Under a hot block, ten 4 mm spindles turn at up to 2,000 rpm, and this plate holds their bearings and closes the opening in a wet deck. Origin: centre of the opening, at the deck's top face. The deck is 4 mm thick, the opening 179 × 53 mm, and pads at z = −8 carry M4 threads, open through the deck, at (±102, ±14). The spindles stand at x = 0, ±40, ±80 and y = ±14, each in two flanged bearings 9 mm across and 4 mm wide, of which the 10.3 mm flange takes 1 mm. A belt pulls them sideways with up to about 12 N at z = −16. Four posts with 5 mm spigots and sprung 10 mm washers carry the block at (±60, ±17), and the block grows 0.3 mm lengthways. Lead tubes stand in 6.5 mm holes at (±20, −14); another, 6.6 mm across and fixed in the deck, passes at (107, 0). We build 300 a year.

Twenty bearing seats in line call for a machined plate: 6061, milled and black anodised.

A 214 × 62 mm flange, 4 mm thick, screws up against the pads. That leaves 4 mm below the deck, where a 6 mm foam seal is squeezed by a third. The screws stand outside the seal in threads that run through the deck, so they take a sealing compound. The 176 × 50 mm island rises through the opening and stands 1.5 mm proud, so a thin spill on the deck doesn't flow over the bearings.

The plate is 13.5 mm thick at the island. With a bearing at each face, their centres are 11.5 mm apart, and the lower one carries up to 12 × 16.5 / 11.5 = 17 N. Each pair shares one straight 9.02 mm bore, a slip fit for retaining compound, so the two seats are in line.

Two post holes are round and two are slots with 1 mm between centres, for the block's growth. Recesses underneath, 12 mm across and 5 mm deep, take the sprung washers.

The part in FreeCAD (millimetres):

```python
"""Bearing plate. Its underside lies on z = 0, which is z = -12 in the brief; Z_PAD and Z_PLATE are heights above the bench."""

import FreeCAD as App
import Part
from FreeCAD import Vector

SIDES = (-1, 1)
CLEAR = {3: 3.4, 4: 4.5}
Z_PAD = 60  # faced pads under the deck
PITCH_X, PITCH_Y, COLUMNS = 40, 28, 5
STATIONS = [((i - COLUMNS // 2) * PITCH_X, s * PITCH_Y / 2) for s in SIDES for i in range(COLUMNS)]
PROBES = [(s * PITCH_X / 2, -PITCH_Y / 2) for s in SIDES]  # their leads drop outside the belt's loop
PLATE, ISLAND, PLATE_T, Z_PLATE = (214, 62, 14), (176, 50, 4), 13.5, 56
PLATE_SCREWS = [(s * 102, t * 14) for s in SIDES for t in SIDES]
GUIDE_D = 6.5
GUIDE_HEAD = 8
HEATER_GUIDE = (PLATE[0] / 2, 0)
POSTS = [(s * 1.5 * PITCH_X, t * 17) for s in SIDES for t in SIDES]
POST_SINK = (12, 5)
SPIGOT_HOLE = 5.2
POST_SLIDE = 1
BEARING_SEAT = 9.02  # a slip fit for retaining compound


def rounded_plate(length, width, radius, height):
    box = Part.makeBox(length, width, height, Vector(-length / 2, -width / 2, 0))
    corners = [e for e in box.Edges if e.BoundBox.ZLength > height / 2]
    return box.makeFillet(radius, corners)


def slot(x, y, slide, d, height):
    a, r = slide / 2, d / 2
    wire = Part.Wire([
        Part.makeLine(Vector(x - a, y - r, 0), Vector(x + a, y - r, 0)),
        Part.Arc(Vector(x + a, y - r, 0), Vector(x + a + r, y, 0), Vector(x + a, y + r, 0)).toShape(),
        Part.makeLine(Vector(x + a, y + r, 0), Vector(x - a, y + r, 0)),
        Part.Arc(Vector(x - a, y + r, 0), Vector(x - a - r, y, 0), Vector(x - a, y - r, 0)).toShape(),
    ])
    return Part.Face(wire).extrude(Vector(0, 0, height))


plate = rounded_plate(*PLATE, Z_PAD - Z_PLATE).fuse(rounded_plate(*ISLAND, PLATE_T)).removeSplitter()

holes = []
for points, d in ((STATIONS, BEARING_SEAT), (PROBES, GUIDE_D), ([HEATER_GUIDE], GUIDE_HEAD), (POSTS[:2], SPIGOT_HOLE), (PLATE_SCREWS, CLEAR[4])):
    for x, y in points:
        holes.append(Part.makeCylinder(d / 2, PLATE_T, Vector(x, y, 0)))
for x, y in POSTS[2:]:
    holes.append(slot(x, y, POST_SLIDE, SPIGOT_HOLE, PLATE_T))
plate = plate.cut(holes)

sinks = [Part.makeCylinder(POST_SINK[0] / 2, POST_SINK[1], Vector(x, y, 0)) for x, y in POSTS]
plate = plate.cut(sinks).removeSplitter()

result = plate
Part.show(result)
```
